Each velvet-covered jewellery drawer needs a front and a back, 100,000 of each a year. Only the front carries a handle.

From the middle of the bottom edge:
- Side walls are 3 mm thick, with outer faces at ±60.6 mm. They butt against the inner face. Each has a finger 9 mm high and 3 mm long, centred 14 mm up, which reaches to the outer face.
- The floor is 1.5 mm thick and flush with the bottom. Its tongue, 40 mm wide and central, also runs to the outer face, 3 mm from the inner one.
- The top edge is at 28 mm.
- The handle's M2.5 screw passes through at 14 mm up, with an 8 mm washer inside. It clamps with 200 N, and the handle may be pulled with 30 N.
- Velvet will cover both faces; the room is dry.

Front and back differ only by the screw's hole, and velvet covers a spare hole. I therefore make them one piece, with one die and one stack at the bench.

It is 3 mm chipboard, 121.2 x 28 mm, so it covers the ends of both side walls. An open notch at each end, 3 mm deep and 9.4 mm high, takes the side's finger with 0.2 mm above and below. A cut-out 40.4 x 1.5 mm in the bottom edge takes the floor's tongue. All joints are glued.

The 3 mm hole clears the M2.5 screw and is punched in the same stroke as the outline. Under the washer, 43 mm² of board carries the 200 N clamp at 4.6 MPa. The hole is midway along the board, so either face can be the outer one.

The part in FreeCAD (millimetres):

```python
"""Drawer end. Front and back are alike, so the box takes its wrap and knob either way round.

The origin is the middle of one face, 14 mm above the bottom edge; Y points up.
"""

import FreeCAD as App
import Part
from FreeCAD import Vector

DRAWER_W = 122.2
DRAWER_H = 29.5
CLOTH = 0.5
BOARD = 3
BASE_T = 1.5
FINGER, TENON, JOINT_PLAY = 9, 40, 0.4
CORE_W = DRAWER_W - 2 * CLOTH
CORE_H = DRAWER_H - 3 * CLOTH
SCREW_HOLE_D = 3

board = Part.makeBox(CORE_W, CORE_H, BOARD, Vector(-CORE_W / 2, -CORE_H / 2, 0))
screw_hole = Part.makeCylinder(SCREW_HOLE_D / 2, BOARD)

slot_h = FINGER + JOINT_PLAY
left_slot = Part.makeBox(BOARD, slot_h, BOARD, Vector(-CORE_W / 2, -slot_h / 2, 0))
right_slot = Part.makeBox(BOARD, slot_h, BOARD, Vector(CORE_W / 2 - BOARD, -slot_h / 2, 0))

notch_w = TENON + JOINT_PLAY
base_notch = Part.makeBox(notch_w, BASE_T, BOARD, Vector(-notch_w / 2, -CORE_H / 2, 0))

result = board.cut([screw_hole, left_slot, right_slot, base_notch])
Part.show(result)
```
